A toy car's cell bay opens downwards and needs a door that only a tool can open, with a screw that stays in it; 200,000 are needed a year. Take x from the inner face of the bay's left wall, y from the bay's end and z up from its rim: the opening is 27.7 by 55.2 mm with a rim 1.3 mm wide, and the left wall, 1.3 mm thick, hangs 1.5 mm below the rim and has two windows, 8.4 mm wide and 1.5 mm high from the rim up, centred at y = 10.6 and 44.6. An M2.5 insert faces down at x = 35.3, y = 20.6, z = 3.3; its 6 mm pan-head screw has a head 5 mm across and 2.1 mm high, a neck 1.9 mm across and 2.6 mm long, and a 4.6 by 0.5 mm retaining washer with a 2 mm hole. Foam presses a 14.4 mm cell onto the door, and nothing may hang more than 2.5 mm below the rim.

One side can be held without screws, because the wall already has windows. Two 8 mm tabs, 1.3 mm thick, reach 1.8 mm beyond the door's edge, right through the wall. The first time, before its screw is fitted, the door is pushed up and slid sideways until they hook in, and a single screw closes the other side. From then on the screw stands at least 3.3 mm above its boss and would strike the insert in a level slide, so the door is hooked in with the screw side about 5.5° low, and the screw draws it up; the windows let the tabs in at up to about 8°. It is moulded in ABS as a flat plate 1.5 mm thick, so it lies level with the hanging wall and inside the ground limit.

The screw stands outside the bay, so a neck carries a 7.6 mm boss out to it and up to the insert's face. From below, a 5.4 mm well, 2.6 mm deep, hides the screw's head. At the top, a 4.8 mm recess takes the washer. The 2.9 mm hole between them passes the thread but not the washer, which sits on the neck and keeps the screw in the door. Four shallow grooves, 0.4 mm deep, give the thumb a grip.

CAD program (FreeCAD, mm):

```python
"""Battery door, z up. The brief's datum (left wall's inner face, bay's end, rim) lies at x = -8, y = 31.4, z = 8.5."""

from math import radians, tan
import FreeCAD as App
import Part
from FreeCAD import Vector

WALL, DRAFT, RIB_DRAFT = 1.3, 1, 0.6
RUN = 0.2  # gap beside the left wall, and play of the washer's recess on the diameter
CLEAR_26 = 2.9
HEAD_ROOM_26 = 5.4
BAY_X0 = -8
BAY_X1 = 19.7
BAY_Y0 = 31.4
BAY_Y1 = 86.6
DOOR_Z, DOOR_TOP, DOOR_TABS, DOOR_TAB = 7, 8.5, (42, 76), 8
DOOR_SCREW, DOOR_BOSS_D, DOOR_BOSS_Z, DOOR_SEAT_Z = (27.3, 52), 7.6, 11.8, 9.6
KEEPER = (4.6, 2, 0.5)


def lean(height, draft=DRAFT):
    return abs(height) * tan(radians(draft))


def block(x0, x1, y0, y1, root, tip, r=0):
    """A straight block, its upright edges rounded by r."""
    solid = Part.makeBox(x1 - x0, y1 - y0, tip - root, Vector(x0, y0, root))
    if r:
        middle = (root + tip) / 2
        solid = solid.makeFillet(r, [e for e in solid.Edges if abs(e.CenterOfMass.z - middle) < 1e-4])
    return solid


def drafted_block(x0, x1, y0, y1, root, tip, draft=DRAFT):
    """A drafted block whose sizes hold at its root."""
    wires = []
    for z, d in ((root, 0), (tip, lean(tip - root, draft))):
        corners = [
            Vector(x0 + d, y0 + d, z),
            Vector(x1 - d, y0 + d, z),
            Vector(x1 - d, y1 - d, z),
            Vector(x0 + d, y1 - d, z),
        ]
        wires.append(Part.makePolygon(corners + corners[:1]))
    return Part.makeLoft(wires, True, True)


def post(d, root, tip, draft=RIB_DRAFT):
    """A round boss or core pin at the door's screw, d across at its tip."""
    return Part.makeCone(d / 2 + lean(tip - root, draft), d / 2, tip - root, Vector(*DOOR_SCREW, root))


def bore(d, z0, z1):
    return Part.makeCylinder(d / 2, z1 - z0, Vector(*DOOR_SCREW, z0))


x, y = DOOR_SCREW
door = block(BAY_X0 + RUN, BAY_X1 + WALL, BAY_Y0 - WALL, BAY_Y1 + WALL, DOOR_Z, DOOR_TOP, 1)
arm_w = DOOR_BOSS_D - 1
door = door.fuse(block(BAY_X1, x, y - arm_w / 2, y + arm_w / 2, DOOR_Z, DOOR_TOP))
for tab in DOOR_TABS:
    door = door.fuse(
        block(BAY_X0 - WALL - 0.3, BAY_X0 + 3, tab - DOOR_TAB / 2, tab + DOOR_TAB / 2, DOOR_TOP, DOOR_TOP + WALL, 0.5)
    )
door = door.fuse(post(DOOR_BOSS_D, DOOR_Z, DOOR_BOSS_Z)).removeSplitter()
door = door.cut(post(HEAD_ROOM_26, DOOR_Z, DOOR_SEAT_Z, DRAFT))
door = door.cut(bore(KEEPER[0] + RUN, DOOR_BOSS_Z - KEEPER[2] - 0.1, DOOR_BOSS_Z))
door = door.cut(bore(CLEAR_26, DOOR_Z, DOOR_BOSS_Z))
for i in range(4):  # thumb grip
    grip_x = BAY_X1 - 8 + 3 * (i - 1.5)
    door = door.cut(drafted_block(grip_x - 0.6, grip_x + 0.6, y - 7, y + 7, DOOR_Z, DOOR_Z + 0.4, 10))

result = door.removeSplitter()
Part.show(result)
```
